On our drone dock, funnel flaps fold as the deck sinks, because a slotted guide behind each flap runs over a fixed cross pin. Design that pin.

It spans a sheet fork with ears 3 mm thick, 78 mm apart inside, with 8.2 mm holes. Between the ears run the guide's two cheeks, 1.5 mm thick and 72 mm apart outside. A plastic bush with an 8 mm bore turns on the pin at each cheek.

In normal use the load is a few tens of newtons. If a flap jams near the bottom of the travel, the deck can wedge about 1,200 N onto the pin, shared by the cheeks, before the lift stops.

The pin goes in from one side once the flap is in place, and must come out again for service. Rain reaches it. Yearly need: 400.

The bushes set the diameter: 7.94 mm turns freely in their 8 mm bores. I turn the pin from 304 bar in one setting and passivate it, as it lives in the wet.

Each cheek loads the pin close to an ear, about 5.25 mm from the ear's middle. In a jam that is 600 N × 5.25 mm = 3.2 N m. The section modulus is 49 mm³, so the stress is 64 MPa, under a third of the yield of 304.

A head 12 mm across and 2.5 mm high stops the pin on one side. On the other, a 7 mm groove takes a standard E-clip, which comes off with a screwdriver. Between head and clip there are 84.5 mm for the fork's 84 mm, so the ears aren't squeezed. The tip is chamfered to find its way through the bushes, and 2 mm of pin remain beyond the groove.

CAD program (build123d, mm):

```python
"""Fork pin."""

import math
from build123d import *

def sin(degrees):
    return math.sin(math.radians(degrees))


def tan(degrees):
    return math.tan(math.radians(degrees))


E_CLIP = {6: (5, 11, 0.7), 8: (7, 14, 0.9), 10: (8, 16, 1)}  # DIN 6799 by pin: groove, outside, thickness
PIN_PLAY, PIN_HEAD_H, PIN_TAIL = 0.06, 2.5, 3
LEAF_W = 48
HINGE_PIN = 10
ACTUATOR_PIN = 6
ACTUATOR_ROD = 20
FORK_PIN = 8
FORK_T = 3
FORK_GAP = 78
CUT = Mode.SUBTRACT


def outline(points, plane=Plane.XY):
    """A face through points (x, y), or (x, y, radius) where the corner is round."""
    spots, corners, edges = [Vector(*p[:2]) for p in points], [], []
    for k, (spot, point) in enumerate(zip(spots, points)):
        back, on = (spots[k - 1] - spot).normalized(), (spots[(k + 1) % len(spots)] - spot).normalized()
        radius, half = sum(point[2:]), back.get_angle(on) / 2
        reach = radius / tan(half)
        corners.append((spot + back * reach, spot + (back + on).normalized() * (radius / sin(half) - radius), spot + on * reach) if radius else (spot,))
    for before, corner in zip(corners[-1:] + corners, corners):
        edges += [Edge.make_line(before[-1], corner[0])] if (corner[0] - before[-1]).length > 1e-6 else []
        edges += [Edge.make_three_point_arc(*corner)] if len(corner) > 1 else []
    face = Face(Wire(edges))
    return plane * (face if face.normal_at().Z > 0 else -face)


def turned(points, mode=Mode.ADD):
    """Revolves an outline of (radius, z) about z."""
    revolve(outline(points, Plane.XZ), Axis.Z, mode=mode)


def pin_profile(d, grip):
    """A headed pin from its tip to its head (radius, z), without the clip's groove; the head bears at z = 0."""
    r, tip, head = (d - PIN_PLAY) / 2, -grip - PIN_TAIL, d / 2 + 2
    return [(r - 0.5, tip), (r, tip + 0.5), (r, 0), (head, 0), (head, PIN_HEAD_H - 0.4), (head - 0.4, PIN_HEAD_H)]


def headed_pin(d, grip):
    groove, _, clip = E_CLIP[d]
    with BuildPart() as pin:
        turned([(0, -grip - PIN_TAIL), *pin_profile(d, grip), (0, PIN_HEAD_H)])
        turned([(groove / 2, -grip), (d, -grip), (d, -grip - clip - 0.1), (groove / 2, -grip - clip - 0.1)], CUT)
    return pin.part


PINS = {"Hinge pin": (HINGE_PIN, LEAF_W + 0.3), "Fork pin": (FORK_PIN, FORK_GAP + 2 * FORK_T + 0.5), "Clevis pin": (ACTUATOR_PIN, ACTUATOR_ROD + 0.3)}

result = headed_pin(*PINS['Fork pin'])
```
